- Connects a push rod to the cast carrier that swings a pallet truck's load roller down.
- Datum: the middle of the joint, along the pin.
- Rod eye: in the middle, with a plain bush of 20 bore, 20 long.
- Carrier: two cheeks, from 11 to 27 mm on either side, with reamed 20 mm bores. Their outer faces stay as cast and may stand up to 0.8 mm further out.
- The carrier's outer arms begin 49.5 mm out on either side, but end about 5 mm short of the pin's surface, so the pin can slide past them. The fork's stiffened sides limit the room to 73 mm on either side.
- Load: 30 kN across the pin, from the eye to both cheeks, while the carrier swings through about 65°.
- Close to the floor, with water and grit.
- It must come out for service with hand tools.
- 6,000 pieces a year.

At 30 kN in double shear, a 20 mm pin sees only 48 MPa; bending decides. With the cheek loads at mid-cheek the moment is 15 kN × 14 mm = 210 Nm, or about 270 MPa. I use 42CrMo4 bar, bought quenched and tempered, with a yield above 650 MPa. It needs no heat treatment after turning.

The pin is 19.94 mm in diameter, which leaves a running fit after 8 µm of black zinc on the surface.

A circlip at each end holds it, and comes off with pliers. To leave the cheeks, the pin must reach 27 + 63.4 = 90 mm to one side, and the fork leaves only 73 mm. So the 5 mm spring pin that locks the carrier's axle is driven out first with a hammer and punch, then the axle itself, and the carrier is lowered out of the fork on its rod; then the link pin slides out. The grooves are 19 mm in diameter and 1.3 mm wide, and they start 27.9 mm from the middle. This leaves 0.9 mm beyond each cheek for the scatter of the casting. The whole pin is 63.4 mm long, with 0.8 mm chamfers to lead it in.

CAD program (FreeCAD, mm):

```python
"""Link pin."""

import FreeCAD as App
import Part
from FreeCAD import Vector

RUN = 0.04  # play of a running fit, taken off the shaft
PLATING = 0.008  # black zinc on shafts, axles and pins
SHAFT_UNDER = RUN + 2 * PLATING  # they are cut this far under their bores
PIN_D = 20
CHEEK_OUT = 27


def groove(r, z, width, depth):
    return [(r, z - width / 2), (r - depth, z - width / 2), (r - depth, z + width / 2), (r, z + width / 2)]


def both_ends(half):
    return [(r, -z) for r, z in half[::-1]] + half


CIRCLIPS = {20: (19, 1.2, 2.6, 4), 25: (23.9, 1.2, 3, 4.4), 55: (52, 2, 5.4, 7.2)}  # DIN 471: groove, thickness, width, lug


def journal(d, end, clip=None, lead=0.8):
    """The end of a shaft: the groove for a circlip that begins at clip, and a chamfer."""
    r = (d - SHAFT_UNDER) / 2
    seat = groove(r, clip + CIRCLIPS[d][1] / 2 + 0.05, CIRCLIPS[d][1] + 0.1, r - CIRCLIPS[d][0] / 2) if clip else []
    return [*seat, (r, end - lead), (r - lead, end), (0, end)]


CHEEK_CLIP = CHEEK_OUT + 0.9
profile = both_ends(journal(PIN_D, CHEEK_CLIP + 3.8, CHEEK_CLIP))

outline = Part.makePolygon([Vector(r, 0, z) for r, z in profile + profile[:1]])
result = Part.Face(outline).revolve(Vector(0, 0, 0), Vector(0, 0, 1), 360)
Part.show(result)
```
